This wheel drives one rubber track of a toy rover, and 100,000 are needed a year. From the track's centre plane, the band is 17 mm wide and 1.8 mm thick; along each edge runs a row of lugs 3.1 mm wide and 3 mm high, 4 mm long at the root and 2.4 mm at the tip, at 10.06 mm pitch along the band's middle. The 3 mm steel drive shaft has a knurled end 14.5 mm inboard of that plane, behind a hull wall that lies 10.9 to 12.7 mm inboard and has an 8 mm hole; the gearbox begins 25.5 mm inboard. A road wheel of 13.7 mm radius turns 31.8 mm from the shaft's axis. The drive gives up to 50 mN·m, the band pulls with 8 N, and children knock the wheel sideways on furniture and in carpet fluff.

The room to the road wheel sets the tooth count. Eleven pitches need a rim radius of 11 x 10.06 / 2π - 0.9 = 16.7 mm, and I make it 16.6. Twelve would need 18.3 mm, and only 18.1 mm is free.

The rim is 9.6 mm wide and runs between the two rows of lugs with 0.6 mm each side. Eleven paddles, 2.8 mm thick, stand out on both sides of it, and the lugs drop between them. The gaps are wider than the lugs, so fluff and stretch do not lift the band.

A long hub, 7 mm across, reaches through the wall to the shaft. Its bore narrows to 2.9 mm over the last 5 mm and grips the knurl; a closed floor stops the press. In the 8 mm hole the hub has 0.5 mm all round, so a hard knock is taken by the wall.

I mould it in polyethylene, which is tough and slides on the wall. The tool parts through the web.

The part in build123d (millimetres):

```python
"""Sprocket. The lugs drop between its paddles; its long hub is pressed on the drive shaft, and leans on the hull wall under a knock.

z = 0 is the track's centre plane, and -z points inboard. The values named _Y count outward from the rover's middle.
"""

import math
from build123d import *

SHELL = 1.6  # smaller mouldings
DRAFT = 1
END_R = 16.6
TRACK_Y = 71.5
TRACK_W = 17
SPROCKET_TEETH = 11
RIM_W = 9.6
HUB_END_Y = 61.3
AXLE_D = 3
SPROCKET_HUB_D = 7
SPROCKET_HUB_Y = 47
SPROCKET_SEAT_Y = 57
CUT = Mode.SUBTRACT


def tan(degrees):
    return math.tan(math.radians(degrees))


def spun(*outline, arc=360):
    """A body of revolution about z from (radius, z) corners."""
    with BuildPart() as body:
        with BuildSketch(Plane.XZ):
            Polygon(*outline, align=None)
        revolve(axis=Axis.Z, revolution_arc=arc)
    return body.part


def post(d, z0, z1, taper=DRAFT):
    """A round post or core pin that is d across at z0 and narrows toward z1."""
    return spun((0, z0), (d / 2, z0), (d / 2 - abs(z1 - z0) * tan(taper), z1), (0, z1))


def block(length, width, z0, z1, corner=0, edge=0, taper=DRAFT):
    """A block that has its size at z0 and narrows toward z1, where its edge may be rounded."""
    foot = Plane((0, 0, z0), x_dir=(1, 0, 0), z_dir=(0, 0, z1 - z0))
    with BuildPart() as body:
        with BuildSketch(foot):
            RectangleRounded(length, width, corner) if corner else Rectangle(length, width)
        extrude(amount=abs(z1 - z0))
        if taper:
            draft(body.faces() - body.faces().filter_by(Axis.Z), foot, taper)
        if edge:
            fillet(body.edges().group_by(Axis.Z)[-1 if z1 > z0 else 0], edge)
    return body.part


def put(shape, *places, mode=Mode.ADD):
    """Adds a feature to the piece being built at each place, or cuts it."""
    with Locations(*(places or [(0, 0, 0)])):
        add(shape, mode=mode)


def ring_of(count, start=0):
    return [Rot(0, 0, start + 360 * k / count) for k in range(count)]


def wheel_blank(radius, hub_d, hub_end):
    """Rim, web and hub about z; the hub reaches in to hub_end."""
    half, web, hub = RIM_W / 2, SHELL / 2, hub_d / 2
    return spun((0, hub_end), (hub - 0.2, hub_end), (hub, -web), (radius - 1.7, -web), (radius - 1.5, -half), (radius - 0.4, -half),
                (radius - 0.1, -half + 0.8), (radius, 0),
                (radius - 0.1, half - 0.8), (radius - 0.4, half), (radius - 1.5, half), (radius - 1.7, web), (hub, web), (hub - 0.1, half), (0, half))


end, seat = SPROCKET_HUB_Y - TRACK_Y, SPROCKET_SEAT_Y - TRACK_Y
with BuildPart() as sprocket:
    add(wheel_blank(END_R, SPROCKET_HUB_D + 2.4, HUB_END_Y - TRACK_Y))
    add(spun((0, end), (SPROCKET_HUB_D / 2 - 0.5, end), (SPROCKET_HUB_D / 2 - 0.2, end + 0.6), (SPROCKET_HUB_D / 2, HUB_END_Y - TRACK_Y),
             (0, HUB_END_Y - TRACK_Y)))
    for way in (-1, 1):
        put(Pos(END_R - 2.4, 0) * block(4.4, 2.8, 0, way * (TRACK_W / 2 - 0.5), 0.6), *ring_of(SPROCKET_TEETH, 180 / SPROCKET_TEETH))
    add(spun((0, end), (AXLE_D / 2 + 0.4, end), (AXLE_D / 2 + 0.02, end + 0.6), (AXLE_D / 2 - 0.05, seat - 5), (AXLE_D / 2 - 0.05, seat), (0, seat)),
        mode=CUT)
    add(post(4.8, RIM_W / 2, seat + SHELL, 2), mode=CUT)

result = sprocket.part
```
